A robot's upper arm works beside 10 kV lines in rain and needs an insulating cover in two halves. This half is drawn below the seam, which lies in the plane of the two joint axes and is filled later. Take x from the shoulder's axis toward the elbow, and n along that axis.

- Under it are the shoulder's case, 188 mm across to n 288; the elbow's, 158 mm across at x 440, to n 245; and a 100 mm tube between them at n 186. The cases' caps narrow to 82 mm across at their ends, n 295 and 258.
- The next covers, 211 and 187 mm across, end at n 111 and turn against this one.
- M3 threads for it are in two round carriers, 148 mm across, centred on n 201 at x 140 and 312, 24° and 66° below the seam on the low-n side. Two more are in blocks on the shoulder's case at n 135 and 270, 16° below the seam, on the side away from the elbow.
- Blocks on the elbow's case at n 135 and 218, 181 mm across, reach 24° below the seam on the side away from the shoulder. They support this half but have no threads for it. A rubber bumper is taped over each drum's closed end and joins the two halves.

No metal may pass through. 100 a year.

ABS insulates, forms well and takes paint, and at a hundred a year a simple forming tool is enough. The half is formed from sheet with a 3 mm wall. Its surface is about 1.7 times its outline, and the sheet thins as much: 3 × 1.7 = 5.1 mm, so it starts as 6 mm sheet.

Its two drums match the neighbouring covers at 211 and 187 mm, and begin at n 112.5, which leaves a 1.5 mm running gap. Over the shoulder's case 8.5 mm of air remains. A 154 mm half tube joins the drums with 18 mm fillets, so the sheet isn't drawn over sharp corners.

The closed ends fall away from the seam by 1.5°, and the half comes off its tool. They are domed to clear the ends of both cases. The elbow's end stands at n 255, which leaves 1 mm to the cap's rim beside the seam, at the far edge. At n 254 only 0.3 mm would remain there, less than formed sheet holds. The other half's designer is asked to put its elbow end at n 255 too, as one bumper lies over both.

Six countersunk holes take plastic M3 screws, four into the carriers and two into the shoulder's blocks, so no metal passes the wall.

The part in build123d (millimetres):

```python
"""Upper arm shell. y is n, and inward is the way it rises; z = 0 is the seam's plane."""

import math
from functools import cache
from build123d import *

UPPER_ARM, FOREARM = 440, 518
COVER_WALL, SEAM, FORM_DRAFT = 3, 0.6, 1.5
SHOULDER_R, ELBOW_R, WRIST_R = 105.5, 93.5, 73
UPPER_R, UPPER_N, FORE_R, FORE_N = 77, 201, 67, 40
SEAM_N, SEAM_GAP = 111, 1.5  # outer links end at SEAM_N, inner links begin a gap further in
ARM_BLEND, TEE_BLEND = 18, 7
DRUM_ENDS = {"shoulder": (SHOULDER_R, 295, 19, 8, 0), "elbow": (ELBOW_R, 255, 42, 17, 13), "wrist": (WRIST_R, -35, 35, 7, 0),
             "base": (SHOULDER_R, 116, 35, 5, 0)}  # radius, n, cone, rise, slant
DRUM_AXES = {"base": (0, -1), "shoulder": (0, -1), "elbow": (UPPER_ARM, 1), "wrist": (FOREARM, 1)}  # x in the link; the side away from the link
BASE_SKIRT = 110  # below the shoulder's axis
BEND_CREASE, RIM_BREAK = SEAM_N - FORE_N - FORE_R, 1.6
BEND_X = ELBOW_R + BEND_CREASE  # the forearm's bend fans out about this place on the elbow's seam
BEND_ROWS = [(0, 187, 93.5, 0), (9, 187, 92.5, 0), (18, 186.5, 89, 14), (27, 185, 84, 21), (36, 180, 79, 21), (45, 172.5, 75, 24), (55, 160, 72, 26),
             (65, 147.5, 69.5, 23),
             (77, 137.5, 67.6, 12), (90, 134, 67, 0)]  # angle, width, half height, lean of the wall
TEE_NECK = 2.5
RING_SCREWS = {"lid": (24, 156), "shell": (204, 246)}  # degrees from the seam's inward side
BLOCK_SCREWS = {"base": (-60, -16, 24, 90), "shoulder": (-16, 24), "elbow": (24,), "wrist": (24,)}  # the lid's above the seam; the shell's below it
UPPER_RINGS, FORE_RINGS = (140, 312), (142, 272, 410)
SEAM_BLOCKS = {"base": (-70, 70), "shoulder": (135, 270), "elbow": (135, 218), "wrist": (-10, 92)}  # along their drums
CLEARANCE = {3: 3.4, 4: 4.5, 5: 5.5, 6: 6.6, 8: 9, 10: 11, 12: 13.5}
UP, DOWN = (Align.CENTER, Align.CENTER, Align.MIN), (Align.CENTER, Align.CENTER, Align.MAX)


def sin(degrees):
    return math.sin(math.radians(degrees))


def cos(degrees):
    return math.cos(math.radians(degrees))


def tan(degrees):
    return math.tan(math.radians(degrees))


def outline(points, plane=Plane.XY):
    """A closed sketch through points; a third number breaks that corner, by a chamfer or, if negative, a radius."""
    points = [p for k, p in enumerate(points) if p[:2] != points[k - 1][:2]]
    if sum(a[0] * b[1] - b[0] * a[1] for a, b in zip(points, points[1:] + points[:1])) < 0:
        points = points[::-1]
    with BuildSketch(plane) as sketch:
        Polygon(*(p[:2] for p in points), align=None)
        for x, y, size in (p for p in points if len(p) > 2 and p[2]):
            corner = sketch.vertices().sort_by_distance((x, y, 0))[0]
            chamfer(corner, size) if size > 0 else fillet(corner, -size)
    return sketch.sketch


def panel(x0, x1, y0, y1, corner=0, plane=Plane.XY):
    return outline([(x0, y0, corner), (x1, y0, corner), (x1, y1, corner), (x0, y1, corner)], plane)


def spot(point, out=(0, 0, 1)):
    """A place on a face: its z points out of the material."""
    return Plane(point, z_dir=out).location


def spokes(radius, count, z, start=None):
    """Places round a cylinder; the first is half a pitch from x."""
    start = 180 / count if start is None else start
    return [spot((radius * cos(a), radius * sin(a), z), (cos(a), sin(a), 0)) for a in (start + 360 * k / count for k in range(count))]


def drill(places, d, depth):
    with Locations(*places):
        Cylinder(d / 2, depth, align=DOWN, mode=Mode.SUBTRACT)


def sink_holes(places, m, depth):
    """Countersunk holes in a curved face, whose heads lie just under it."""
    drill(places, CLEARANCE[m], depth)
    with Locations(*moved(places, 1.5)):
        Cone(m / 2, 1.12 * m + 1.5, 0.62 * m + 1.5, align=DOWN, mode=Mode.SUBTRACT)


def moved(places, out):
    return [at * Pos(0, 0, out) for at in places]


def oval(radius, z, slant, x=0):
    """Where a slanted plane cuts a cylinder about z."""
    with BuildSketch(Plane((x, 0, z), (cos(slant), 0, -sin(slant)), (sin(slant), 0, cos(slant)))) as sketch:
        Ellipse(radius / cos(slant), radius) if slant else Circle(radius)
    return sketch.sketch


def crotches(part):
    """The edges in which two crossing cylinders meet."""
    return [e for e in part.edges() if e.geom_type not in (GeomType.LINE, GeomType.CIRCLE)]


def roof(z, slant):
    """Two planes that fall away from the seam, for draft."""
    return [Plane((0, 0, z), z_dir=(sin(slant), side * sin(FORM_DRAFT), cos(slant))) for side in (1, -1)]


def drum_crown(end, wall):
    """The broken rim, cone and face that close a drum, about z from the rim's plane."""
    radius, _, cone, rise, slant = DRUM_ENDS[end]
    steep = 45 - cone / 2
    reach = lambda z: radius + 0.5 - (z + wall / cos(cone)) / tan(cone)
    rim = 0.5 * tan(cone) + (RIM_BREAK + wall / 8) * sin(cone) - wall * sin(1.5 * steep) / cos(steep / 2)
    with BuildPart() as crown:
        loft([oval(r, z, slant, -0.75 * wall * tan(slant)) for r, z in ((reach(rim) + 10 * tan(steep), rim - 10), (reach(rim), rim),
            (reach(rise + 1), rise + 1))], ruled=True)
        for plane in roof(rise - wall, slant):
            split(bisect_by=plane, keep=Keep.BOTTOM)
    return crown.part


def drum_trim(end, wall):
    """What is cut from an overlong drum to leave its crown."""
    radius, _, _, _, slant = DRUM_ENDS[end]
    with BuildPart() as ledge:
        extrude(oval(radius + 45, -wall - 12, slant), 20)
        for plane in roof(-wall - 2, slant):
            split(bisect_by=plane, keep=Keep.BOTTOM)
    with BuildPart() as trim:
        extrude(oval(radius + 40, -wall - 10, slant), 120)
        add([ledge.part, drum_crown(end, wall)], mode=Mode.SUBTRACT)
    return trim.part


def drum_place(end):
    """The rim's plane in its link: x along the link, y along the drum."""
    x, away = DRUM_AXES[end]
    return Plane((x, DRUM_ENDS[end][1], 0), (away, 0, 0), (0, -1 if end == "wrist" else 1, 0)).location


def open_end(point, inward, wall):
    """Where a cover ends; the room inside it runs on, with draft."""
    return Plane(Vector(point) - Vector(inward) * 4 * wall, z_dir=Vector(inward) - Vector(0, 0, sin(2 * FORM_DRAFT) * bool(wall)))


@cache
def upper_arm_skin(wall=0):
    with BuildPart() as skin:
        for x, radius, seam in ((0, SHOULDER_R, -1), (UPPER_ARM, ELBOW_R, 1)):
            with Locations(Plane((x, 60, 0), (seam, 0, 0), (0, 1, 0))):
                Cylinder(radius - wall, 270, align=UP)
        with Locations(Plane((0, UPPER_N, 0), (0, 0, -1), (1, 0, 0))):
            Cylinder(UPPER_R - wall, UPPER_ARM, align=UP)
        fillet(crotches(skin), ARM_BLEND + wall)
        split(bisect_by=open_end((0, SEAM_N + SEAM_GAP, 0), (0, 1, 0), wall))
        add([drum_place(end) * drum_trim(end, wall) for end in ("shoulder", "elbow")], mode=Mode.SUBTRACT)
    return skin.part


def bend_arc(angle, width, height, lean, wall, above):
    """Half an ellipse over the seam's plane, from the bend's inside to its outside."""
    outer, inner = (Vector(BEND_X - r * cos(angle), SEAM_N - r * sin(angle)) for r in (BEND_CREASE + width, BEND_CREASE))
    wall /= cos(lean)
    across, start = inner - outer, math.degrees(math.asin(above / (height - wall)))
    arc = Edge.make_circle(1, start_angle=start, end_angle=180 - start).transform_geometry(Matrix([[across.length / 2 - wall, 0, 0, 0],
        [0, height - wall, 0, 0], [0, 0, 1, 0]]))
    return Plane((outer + inner) / 2, across, Vector(across.Y, -across.X)) * arc


def bend_section(row, hollow):
    """A section of the bend's half shell or, not hollow, of the room inside it."""
    inside = bend_arc(*row, COVER_WALL, SEAM / 2)
    if not hollow:
        return Face(Wire([inside, Edge.make_line(inside @ 1, inside @ 0)]))
    outside = bend_arc(*row, 0, SEAM / 2)
    return Face(Wire([outside, Edge.make_line(outside @ 1, inside @ 1), inside, Edge.make_line(inside @ 0, outside @ 0)]))


@cache
def forearm_skin(wall=0):
    """The forearm from the end of its bend to the first wrist drum."""
    with BuildPart() as skin:
        with Locations(Plane((FOREARM, -70, 0), (1, 0, 0), (0, 1, 0))):
            Cylinder(WRIST_R - wall, 230, align=UP)
        with Locations(Plane((BEND_X - wall, FORE_N, 0), (0, 0, -1), (1, 0, 0))):
            Cylinder(FORE_R - wall, FOREARM - BEND_X, align=UP)
        fillet(crotches(skin), ARM_BLEND + wall)
        add(drum_place("wrist") * drum_trim("wrist", wall), mode=Mode.SUBTRACT)
        split(bisect_by=open_end((0, SEAM_N, 0), (0, -1, 0), wall))
    return skin.part


def tee_body(radius, branch_r, blend, front, rear, branch):
    """A drum about z with a branch along x, blended."""
    with BuildPart() as tee:
        Cylinder(radius, 4 * radius, rotation=(0, 0, 180))
        with Locations(Plane((0, 0, 0), (0, 0, 1), (1, 0, 0))):
            Cylinder(branch_r, 2 * radius, align=UP)
        fillet(crotches(tee), blend)
        extrude(panel(-2 * radius, branch, -2 * radius, 2 * radius, plane=Plane.XY.offset(-front)), front + rear, mode=Mode.INTERSECT)
    return tee.part


@cache
def base_skin(wall=0):
    with BuildPart() as skin:
        add(Rot(-90, 0, 0) * tee_body(SHOULDER_R - wall, SHOULDER_R - TEE_NECK - wall, TEE_BLEND + wall, 150, 150, 150))
        add(drum_place("base") * drum_trim("base", wall), mode=Mode.SUBTRACT)
        split(bisect_by=open_end((0, -BASE_SKIRT, 0), (0, 1, 0), wall))
        split(bisect_by=open_end((SEAM_N, 0, 0), (-1, 0, 0), wall))
    return skin.part


SKINS = {"base": base_skin, "upper arm": upper_arm_skin, "forearm": forearm_skin}


@cache
def skin_half(link):
    skin = SKINS[link]
    with BuildPart() as half:
        add(skin())
        add(skin(COVER_WALL), mode=Mode.SUBTRACT)
        split(bisect_by=Plane.XY.offset(SEAM / 2))
        if link == "forearm":
            loft([bend_section(row, True) for row in BEND_ROWS])
    return half.part


def tube_screws(x, n, radius, half):
    return [spot((x, n + radius * cos(a), radius * sin(a)), (0, cos(a), sin(a))) for a in RING_SCREWS[half]]


def block_places(end):
    """x points to the seam, y into the lid."""
    x, away = DRUM_AXES[end]
    return [Plane((x, n, 0), (away, 0, 0), (0, -away, 0)).location for n in SEAM_BLOCKS[end]]


def block_screws(end, half, inset=0):
    return [spokes(DRUM_ENDS[end][0] - inset, 1, 0, angle)[0] for angle in BLOCK_SCREWS[end] if (angle > 0) == (half == "lid")]


def cover_screws(link, half, inset=0.15):
    rings, n, radius, ends = {"base": ((), 0, 0, ["base"]), "upper arm": (UPPER_RINGS, UPPER_N, UPPER_R, ["shoulder", "elbow"]),
        "forearm": (FORE_RINGS, FORE_N, FORE_R, ["wrist"])}[link]
    return [at for x in rings for at in tube_screws(x, n, radius - inset, half)] + [block * at for end in ends for block in block_places(end)
        for at in block_screws(end, half, inset)]


link = "upper arm"
half = "shell"

with BuildPart() as part:
    add(skin_half(link))
    if half == "shell":
        mirror(about=Plane.XY, mode=Mode.REPLACE)
    sink_holes(cover_screws(link, half), 3, COVER_WALL + 1)

result = part.part
```
